We need the panel that carries the loudspeaker above the screen of an arcade cabinet. Datum: the panel's upper outer edge, on the centreline. From there the outer face runs 120 mm down and back at 60° to the horizontal.

At the top it meets an 18 mm panel sloping at 42°. At the bottom it holds down a glass pane leaning at 70°, and its edge must lie parallel to the glass, 2 mm in front.

The side walls are 564 apart. Each has a groove 7 deep, 14.2 wide from the outer face and 102 long, starting 9 mm down the slope from the datum. At its mid-length, 60 mm down the slope and 7 mm behind the outer face, a Ø6 hole for a dowel 30 long reaches 15.5 into the wall.

The oval speaker goes behind: flange 146 x 74, sound opening 112 x 54, two M4 bolts 130 apart, 0.3 kg. An oval grille, 146 x 70, shares the bolts in front. Indoor use; 2,000 a year.

The speaker weighs only 0.3 kg, so the glass and the neighbouring panels set the shape. I use 18 mm plywood, sawn to length and routed, then painted.

The lower edge is bevelled by 40°, which brings it parallel to the glass. The inner face therefore ends about 105 mm from the top edge. The speaker's centre goes 66 mm below the top edge: its flange ends at 103 mm, still on flat wood. The upper edge takes a 9° mitre, half of the 18° between the two panels.

The sound hole is 116 x 58, 2 mm clear of the speaker's opening all round. The two 4.5 mm bolt holes leave nearly 5 mm of wood beside it.

At each end a tenon 14 mm thick and 6.5 mm long enters the groove. It stops 20 mm short of both edges, and a dowel in its middle fixes its position, as the groove is longer.

The part in OpenSCAD (millimetres):

```openscad
// Speaker panel, lying on its outer face: the origin is the datum, Y runs down the slope and Z into the cabinet.

$fn = 96;
eps = 0.01;

SIDES = [-1, 1];

WIDTH = 600;
PLY = 18;
HALF = WIDTH / 2 - PLY;
TENON = 6.5;
TENON_T = 14;
SHOULDER = 20;
CUT_R = 5.5;
DOWEL_D = 6;
DOWEL_IN = 22;
CLEAR = 4.5;
SCREEN_TILT = 70;
SPEAKER_TILT = 60;
SPEAKER_L = 120;
HOOD_TILT = 42;
GRILLE_Y = 66;
GRILLE_BOLTS = [[-65, 0], [65, 0]];
SPEAKER_HOLE = [116, 58];
MITRE = (HOOD_TILT - SPEAKER_TILT) / 2;

start = PLY * tan(MITRE);
end = PLY * tan(SCREEN_TILT + SPEAKER_TILT - 90);

module panel() {
    rotate([90, 0, 90])
        linear_extrude(2 * (HALF + TENON), center = true)
            polygon([[0, 0], [SPEAKER_L, 0], [SPEAKER_L - end, PLY], [start, PLY]]);
}

module corners() {
    translate([0, 0, -eps])
        linear_extrude(PLY + 2 * eps)
            for (s = SIDES, y = [-SHOULDER, SPEAKER_L + SHOULDER])
                translate([s * (HALF + SHOULDER), y])
                    offset(r = CUT_R) offset(delta = -CUT_R)
                        square([2 * SHOULDER, 4 * SHOULDER], center = true);
}

module cheeks() {
    translate([0, 0, TENON_T])
        linear_extrude(PLY)
            for (s = SIDES)
                translate([s * (HALF + TENON), SPEAKER_L / 2])
                    square([2 * TENON, SPEAKER_L], center = true);
}

module dowels() {
    for (s = SIDES)
        translate([s * (HALF + TENON + eps), SPEAKER_L / 2, TENON_T / 2])
            rotate([0, -s * 90, 0])
                cylinder(d = DOWEL_D, h = DOWEL_IN + 1 + eps);
}

module slot(length, d) {
    hull()
        for (s = SIDES)
            translate([s * (length - d) / 2, 0])
                circle(d = d);
}

module grille() {
    translate([0, GRILLE_Y, -eps])
        linear_extrude(PLY + 2 * eps) {
            slot(SPEAKER_HOLE[0], SPEAKER_HOLE[1]);
            for (p = GRILLE_BOLTS)
                translate(p)
                    circle(d = CLEAR);
        }
}

difference() {
    panel();
    corners();
    cheeks();
    dowels();
    grille();
}
```
